An aluminium gear case hangs under a stainless steel plate on an underwater vehicle, and in salt water the two must not touch, or the aluminium will corrode in the joint. The case's top is 80 mm by 70 mm with its two 70 mm edges rounded by 3 mm, and four M6 screws pull it up; measured from the middle of one 80 mm edge, they lie 28 mm to either side, at 14 and 50 mm in, while the steel covers the case from 2 to 64 mm in. Case and camera weigh about 5 kg and must not work loose, a zinc anode already protects the case, and 25 parts are needed a year.

A sheet between the two metals does the job, provided that it neither soaks up water nor creeps enough to slacken the screws. Acetal absorbs very little. At 1 mm it is thick enough to survive handling, yet so thin that its creep costs only a part of the clamping. Four M6 screws at about 6 kN each would press it with some 5 MPa if their load spread evenly, but it stays in a ring about 20 mm across round each screw: 6000 N on 280 mm² is some 21 MPa. Acetal yields at about 65 MPa, so it bears that. In time it sinks by a further 0.007 mm or so, where screw and sheet together gave some 0.027 mm on tightening, and this costs about a quarter of the clamping. Some 4.4 kN a screw is left, which is ample for 5 kg, and thread lock keeps the screws from turning.

I laser-cut it 74 × 70 mm. That covers the flat part of the case's top between the rounded edges, and reaches past the steel by 2 mm at one end and 6 mm at the other, so the metals do not face each other across a bare crack there. The corners have 3 mm radii.

The four holes are 6.6 mm, to clear the screws. The screws themselves still join the two metals electrically, so the sheet keeps the faces apart, and the anode has to do the rest.

The part in build123d (millimetres):

```python
"""Case isolator."""

from build123d import *

CLEAR = {3: 3.4, 4: 4.5, 5: 5.5, 6: 6.6, 8: 9, 10: 11}
CASE_HALF = 40
CASE_DEPTH = 70
ISOLATOR_T = 1
CASE_SCREWS = [(x, z) for x in (-28, 28) for z in (-14, -50)]


def profile(points, plane=Plane.XY):
    """A sketch through the corners (u, v) or (u, v, radius)."""
    with BuildSketch(plane) as sketch:
        Polygon(*[p[:2] for p in points], align=None)
        for u, v, *radius in points:
            if radius:
                fillet(sketch.vertices().sort_by_distance((u, v))[0], radius[0])
    return sketch.sketch


def both_sides(points):
    """The corners of an outline's right half, followed by their mirror images."""
    return [*points, *((-u, *rest) for u, *rest in reversed(points))]


def holes(places, d, depth=None):
    with Locations(*places):
        Hole(d / 2, depth)


# Keeps the aluminium case off the stainless cradle
with BuildPart() as part:
    extrude(profile(both_sides([(CASE_HALF - 3, 0, 3), (CASE_HALF - 3, -CASE_DEPTH, 3)])), ISOLATOR_T)
    holes(CASE_SCREWS, CLEAR[6])

result = part.part
```
